Two copper busbars run beneath the aluminium lid of a fuel cell stack, at up to 300 V. Their highest bare live points, the heads of the terminal screws, are 11.4 mm below the lid. That gap insulates them, but a loose screw or a stray wire end could bridge it, so I want a second barrier on the lid's underside. It must come away with the lid and stay on it.

The opening under this half of the lid measures 488 x 214 mm, with corner radii of 12 mm. Round the opening the lid has to land metal on metal. Measured from the opening's middle, a magnet of 12 mm diameter for the lid's interlock sits 175 mm along and 89 mm across, toward the outer wall. It is glued to the lid itself. The air in there is damp and can reach 95 °C. We need 1,000 a year.

The barrier only has to insulate and stay put, so it is a flat piece of self-adhesive polyester film, 0.5 mm thick, cut on a steel-rule die. It needs no screws, which would be new metal points above the busbars. Ordinary polyester turns brittle in hot, damp air, within months if it stays near 95 °C. The film must therefore be a hydrolysis-resistant grade, with an acrylic adhesive rated for damp air at 95 °C.

It measures 480 x 206 mm, which leaves 4 mm to the edge of the opening all round. The film is stuck on by hand, and that margin keeps a slightly crooked one out of the joint. Film caught there would hold the lid 0.5 mm off its seat. The corners have the opening's own radius of 12 mm.

A hole of 14 mm leaves 1 mm round the magnet, so the magnet is glued to bare aluminium and doesn't hang from the film's adhesive. Between the hole and the sheet's long edge 7 mm of film remains.

CAD program (OpenSCAD, mm):

```openscad
// Lid sheet. The origin is the middle of the opening. z = 0 is the adhesive face, against the lid; z points down, and the outer wall is on -y.

$fn = 96;

END_T = 22;
CASE_L = 540;
CASE_X0 = END_T;
CASE_X1 = END_T + CASE_L;
MID_X = (CASE_X0 + CASE_X1) / 2;
CROSS_BAR = 26;
HATCH_L = CASE_L - 2 * CROSS_BAR;
HATCH_W = 444;
HATCH_R = 12;
SPINE_W = 16;  // the bar between this opening and the one under the lid's other half
LID_SCREW_PITCH = 70;
LID_SIDE_X = [for (k = [0:6]) MID_X + (k - 3) * LID_SCREW_PITCH];
PRY_TAB_X = [for (k = [1, 5]) LID_SIDE_X[k] + LID_SCREW_PITCH / 2];
LID_MAGNET = [PRY_TAB_X[1], 204];
WRAP_T = 0.5;
LID_SHEET_PLAY = 4;
MAGNET_D = 12;

module rounded_rectangle(l, w, r) {
    offset(r = r)
        square([l - 2 * r, w - 2 * r], center = true);
}

module sheet() {
    linear_extrude(height = WRAP_T)
        difference() {
            rounded_rectangle(HATCH_L - 2 * LID_SHEET_PLAY, (HATCH_W - SPINE_W) / 2 - 2 * LID_SHEET_PLAY, HATCH_R);
            translate([LID_MAGNET[0] - MID_X, (HATCH_W + SPINE_W) / 4 - LID_MAGNET[1]])
                circle(r = MAGNET_D / 2 + 1);
        }
}

sheet();
```
